Between two belt stages of a robot's roll drive turns an upright shaft, held only by two bearings at its upper end. Datum: the large pulley's lower face, z up.

- Large pulley: z 0 to 11, 12 mm bore, keyway for a 4 x 4 x 10 mm key.
- Above it, loose on 12 mm: spacer to z 19, bearing to 29, spacer to 69, bearing to 79. A washer and an M5 screw clamp the stack from above.
- Pinion: z -2 to -29, bought, 18 teeth with 14.2 mm root circle, 10 mm bore with a 0.8 mm lead-in on top; its hub has a 2 mm cross hole at z -27.
- Belt pulls at most, same way: 349 N at z -13.5, 126 N at z 5.5. Torque 3 N m, reversing.
- 500 a year.

Everything is stacked against one collar, 16 mm across and 2 mm thick: the pinion from below, the large pulley, spacers and bearings from above. The 12 mm part ends at z 78.5, half a millimetre short of the upper bearing, so the washer clamps the stack and not the shaft.

The worst bending is at the lower bearing: 349 × 37.5 + 126 × 18.5 = 15.4 N m, or 91 MPa on 12 mm. C45 bears that in reversing duty.

The pinion has only 2.1 mm of metal round its bore, too little for a keyway. It is bonded instead: 3 N m over 27 mm of length is 0.7 MPa. A cross pin backs this up, below the belt, where the shaft carries no bending. The stub's shoulder has an R0.8 fillet, which fits the pinion's lead-in.

The shaft is turned, the keyseat milled, the bearing seat ground, and the whole blackened.

The part in build123d (millimetres):

```python
"""Countershaft. The pinion is bonded and pinned under its collar; the counter pulley and both bearings are clamped on it from above.

The large (counter) pulley's lower face, z = 0 in the brief, lies at UPPER_Z = 274 here.
"""

import math
from build123d import *

PITCH = {3: 0.5, 4: 0.7, 5: 0.8, 6: 1.0, 8: 1.25}
DRILL_POINT = 140
SLIP = 0.03  # off the shaft of a locating fit
LEAD_IN = 0.5
UPPER_Z = 274
UPPER_W = 11
LOWER_Z = 250
LOWER_W = 21
PULLEY_FLANGE = 1
COUNTER_D = 12
BEARING_W = 10
BEARING_SPAN = 50
SPACER_L = 8
SPACER_D = 16
BEARING_ZS = (UPPER_Z + UPPER_W + SPACER_L, UPPER_Z + UPPER_W + SPACER_L + BEARING_SPAN)
COUNTER_Z1 = BEARING_ZS[1] + BEARING_W
PINION_BORE, PINION_FILLET, PINION_HUB_D, PINION_HUB_H, PINION_PIN = 10, 0.8, 16, 4, 2
PINION_Z0, PINION_Z1 = LOWER_Z - PULLEY_FLANGE - PINION_HUB_H, LOWER_Z + LOWER_W + PULLEY_FLANGE
PINION_PIN_Z = PINION_Z0 + PINION_HUB_H / 2  # below the belt, where the shaft doesn't bend
COUNTER_ENDS, COUNTER_THREAD, COUNTER_CENTRE = (PINION_Z0, COUNTER_Z1 - 0.5), 11, 6
COUNTER_KEY = (4, 4, 10)
COUNTER_KEY_X = 3.5
COUNTER_KEY_Z = UPPER_Z + UPPER_W / 2
ON_FLOOR = (Align.CENTER, Align.CENTER, Align.MIN)


def rounds(places, d, z0, z1, mode=Mode.ADD):
    """Upright cylinders from z0 to z1."""
    with Locations([(x, y, min(z0, z1)) for x, y in places]):
        Cylinder(d / 2, abs(z1 - z0), align=ON_FLOOR, mode=mode)


def lathe_profile(corners):
    """Half a section from (diameter, z) corners."""
    with BuildSketch(Plane.XZ) as section:
        Polygon(*[(d / 2, z) for d, z in corners], align=None)
    return section.sketch


def turned(corners):
    with BuildPart() as body:
        revolve(lathe_profile(corners), Axis.Z)
    return body.part


def pilot_depth(size, depth):
    """The tap drill's full diameter goes three pitches past the thread."""
    return depth + 3 * PITCH[size]


def point_of(d):
    return d / 2 / math.tan(math.radians(DRILL_POINT / 2))


def tapped(places, size, z, depth, way=-1):
    """Blind threads that enter at z and run down (-1) or up (1)."""
    core, end = size - PITCH[size], pilot_depth(size, depth)
    hole = turned([(d, z + way * h) for d, h in [(0, 0), (size, 0), (size, depth), (core, depth), (core, end), (0, end + point_of(core))]])
    with Locations(places):
        add(hole, mode=Mode.SUBTRACT)


def make_key(size):
    """DIN 6885 A, lying along z, its foot on x = 0."""
    height, width, length = size
    with BuildPart() as key:
        with BuildSketch(Plane.YZ):
            SlotOverall(length, width, rotation=90)
        extrude(amount=height)
    return key.part


def pin_hole(z):
    with Locations(Pos(0, 0, z) * Rot(0, 90, 0)):
        Cylinder(PINION_PIN / 2, 2 * PINION_HUB_D, mode=Mode.SUBTRACT)


low, high = COUNTER_ENDS
with BuildPart() as shaft:
    rounds([(0, 0)], SPACER_D, PINION_Z1, UPPER_Z)
    rounds([(0, 0)], PINION_BORE - SLIP, low, PINION_Z1)
    fillet(shaft.edges().filter_by_position(Axis.Z, PINION_Z1, PINION_Z1).sort_by(SortBy.RADIUS)[0], PINION_FILLET)
    rounds([(0, 0)], COUNTER_D, UPPER_Z, high)
    chamfer(shaft.edges().group_by(Axis.Z)[0] + shaft.edges().group_by(Axis.Z)[-1], LEAD_IN)
    with Locations((COUNTER_KEY_X, 0, COUNTER_KEY_Z)):
        add(make_key(COUNTER_KEY), mode=Mode.SUBTRACT)
    pin_hole(PINION_PIN_Z)
    tapped([(0, 0)], 5, high, COUNTER_THREAD)
    with Locations((0, 0, high)):
        CounterSinkHole(2, COUNTER_CENTRE / 2, COUNTER_THREAD, 60)

result = shaft.part
```
